This member forms the right side of a tracked mower's upper frame and carries the pivots of its cutter lift. Distances run rearward from the frame's front face, heights from the frame's underside.

- Meet a front cross member, 60 mm high and 30 mm deep, in a flush corner.
- Take two pivot sleeves, 24.8 mm in diameter and 30 mm long, flush on both sides, at 108 and 394 mm, height 38 mm.
- Sit on a 4 mm side wall, which runs under the outer edge from 112 mm back.
- Hold a shelf post by a vertical M8 through-bolt at 489 mm, in a 14 mm sleeve.
- Carry a 4 mm lamp cable, entering from above at 456 mm and leaving inward at 56 mm, height 16 mm, through grommets for 16 mm holes.
- End before the drive gearbox at 526 mm.
- Resist 930 N rearward, acting 188 mm outboard of the member's centre line.
- Live outdoors. 400 a year.

The cable has to run inside, and the sleeves and front member fix the outside at 30 × 60 mm, so I use box tube. It is S235 with a 3 mm wall, sawn to 510 mm and drilled in a jig. The front end is mitred at 45 degrees to meet the cross member.

The bumper load gives 930 × 0.188 = 175 N m. At the front sleeve's holes, the weakest section, that is about 65 MPa even if the sleeve carries nothing.

The sleeve holes are 25 mm. Below them 22.5 mm of the tube stays open, so the cable passes underneath. The post bolt has a 9 mm hole in the top wall and a 14.5 mm hole in the bottom, through which its sleeve goes in. The sleeve then bears on the top wall and keeps the bolt from crushing the tube. A 6.6 mm hole in the underside, 46 mm from the front, drains water.

CAD program (FreeCAD, mm):

```python
"""Right rail.

y runs rearward from the frame's front face; x (inward) and z (up) start at the tube's axis, 30 above the underside.
The constants below give places on the whole mower, with heights from the floor.
"""

import FreeCAD as App
import Part
from FreeCAD import Vector

CLEAR = {3: 3.4, 4: 4.5, 5: 5.5, 6: 6.6, 8: 9, 10: 11}  # ISO 273 medium
TUBE_W, TUBE_H, TUBE_WALL, TUBE_R = 30, 60, 3, 4
FRAME_X, FRAME_FRONT, RAIL_END, RAIL_TOP = 292, -356, 154, 312
RAIL_X = FRAME_X - TUBE_W / 2
RAIL_Z = RAIL_TOP - TUBE_H / 2
RAIL_IN, RAIL_LOW = FRAME_X - TUBE_W, RAIL_TOP - TUBE_H
SLEEVE_D = 25
DRAIN_Y = -310
BOLT_SLEEVE_HOLE = 14.5
PIVOT_Y, PIVOT_Z = (-248, 38), 290
POST_FOOT_Y = 133
GROMMET_D = 16
RAIL_GROMMETS = ((-RAIL_X, 100, RAIL_TOP), (-RAIL_IN, -300, RAIL_LOW + 16))  # the lamps' cable runs in the right rail


def drill(part, d, way, depth, *places):
    """Cuts holes in the part, from each place along one way."""
    for p in places:
        part = part.cut(Part.makeCylinder(d / 2, depth, Vector(*p), way))
    return part


X = Vector(1, 0, 0)
Z = Vector(0, 0, 1)


def rounded_bar(w, h, r, length):
    bar = Part.makeBox(w, length, h, Vector(-w / 2, 0, -h / 2))
    corners = [e for e in bar.Edges if e.BoundBox.YLength > length / 2]
    return bar.makeFillet(r, corners)


length = RAIL_END - FRAME_FRONT
rail = rounded_bar(TUBE_W, TUBE_H, TUBE_R, length).cut(
    rounded_bar(TUBE_W - 2 * TUBE_WALL, TUBE_H - 2 * TUBE_WALL, TUBE_R - TUBE_WALL, length))

mitre = Part.makePolygon([
    Vector(-TUBE_W, -TUBE_W / 2, -TUBE_H),
    Vector(TUBE_W, -TUBE_W / 2, -TUBE_H),
    Vector(TUBE_W, 1.5 * TUBE_W, -TUBE_H),
    Vector(-TUBE_W, -TUBE_W / 2, -TUBE_H),
])
rail = rail.cut(Part.Face(mitre).extrude(Vector(0, 0, 2 * TUBE_H)))

rail = drill(rail, SLEEVE_D, X, TUBE_W, *[(-TUBE_W / 2, y - FRAME_FRONT, PIVOT_Z - RAIL_Z) for y in PIVOT_Y])
rail = drill(rail, CLEAR[8], Z, TUBE_H, (0, POST_FOOT_Y - FRAME_FRONT, -TUBE_H / 2))
rail = drill(rail, BOLT_SLEEVE_HOLE, Z, TUBE_WALL, (0, POST_FOOT_Y - FRAME_FRONT, -TUBE_H / 2))
rail = drill(rail, CLEAR[6], Z, TUBE_WALL, (0, DRAIN_Y - FRAME_FRONT, -TUBE_H / 2))
for place, way in zip(RAIL_GROMMETS, (Vector(0, 0, -1), Vector(-1, 0, 0))):
    rail = drill(rail, GROMMET_D, way, TUBE_WALL, Vector(*place) - Vector(-RAIL_X, FRAME_FRONT, RAIL_Z))

result = rail
Part.show(result)
```
